A clear acrylic cover over a paste pump is held at its foot by one hand knob. That knob is yours.

Datum is the cover's front face. The cover is 5 mm thick and lies against an acetal pump head, which has an M10 thread 22.5 mm deep on the knob's axis. Round that axis the cover has an arched opening of 18 mm radius above, widening to 50 mm below, so the knob can bear only on the rim of the arch. Nothing stands in front of it.

The user removes it for cleaning with wet, greasy fingers and tightens it by hand only. It must not crack the acrylic or wear out the plastic thread. Wasabi, vinegar and detergent reach it. We need 500 a year.

With an arch of 18 mm radius to bridge, the flange is 48 mm across and overlaps the rim by 6 mm. It spreads the clamping over an arc and is kind to acrylic.

I turn the knob in one piece from acetal rod. It resists paste and detergent, and it is no harder than the thread it enters. The M10 stem is 25 mm long: 5 mm pass the cover and 20 mm enter the head, short of the thread's 22.5 mm bottom, so the flange always seats first. Next to the flange the stem is reduced to 8 mm, which gives the thread a clean end.

For wet fingers a round rim is poor. The 38 mm head is therefore milled down on two sides to a bar 13 mm wide and 9 mm high, which turns like a wing. The turned edge at its top is chamfered.

The part in FreeCAD (millimetres):

```python
"""Pump knob."""

import FreeCAD as App
import Part
from FreeCAD import Vector

COVER_T = 5


def block(x0, x1, y0, y1, z0, z1):
    return Part.makeBox(x1 - x0, y1 - y0, z1 - z0, Vector(x0, y0, z0))


def turn(profile):
    """Revolves a list of (radius, z) about the z axis."""
    points = [Vector(r, 0, z) for r, z in profile]
    face = Part.Face(Part.makePolygon(points + points[:1]))
    return face.revolve(Vector(0, 0, 0), Vector(0, 0, 1), 360)


def stepped(*steps, lead=0.5):
    """Profile of a shaft from (diameter, from, to) steps, with a lead-in at both ends."""
    edge = [p for d, a, b in steps for p in ((d / 2, a), (d / 2, b))]
    (r0, z0), (r1, z1) = edge[0], edge[-1]
    return [(0, z0), (r0 - lead, z0), (r0, z0 + lead), *edge[1:-1], (r1, z1 - lead), (r1 - lead, z1), (0, z1)]


KNOB_BAR = (13, 6, 15)  # width, foot and top of the grip
KNOB_STEM = COVER_T + 20


def make_pump_knob():
    """z = 0 is the flange's seat on the cover."""
    width, foot, top = KNOB_BAR
    knob = turn(stepped((10, -KNOB_STEM, -COVER_T + 2), (8, -COVER_T + 2, 0), (48, 0, 2), (38, 2, top), lead=1))
    for s in (-1, 1):
        knob = knob.cut(block(*sorted((s * width / 2, s * 20)), -20, 20, foot, top))
    return knob


result = make_pump_knob()
Part.show(result)
```
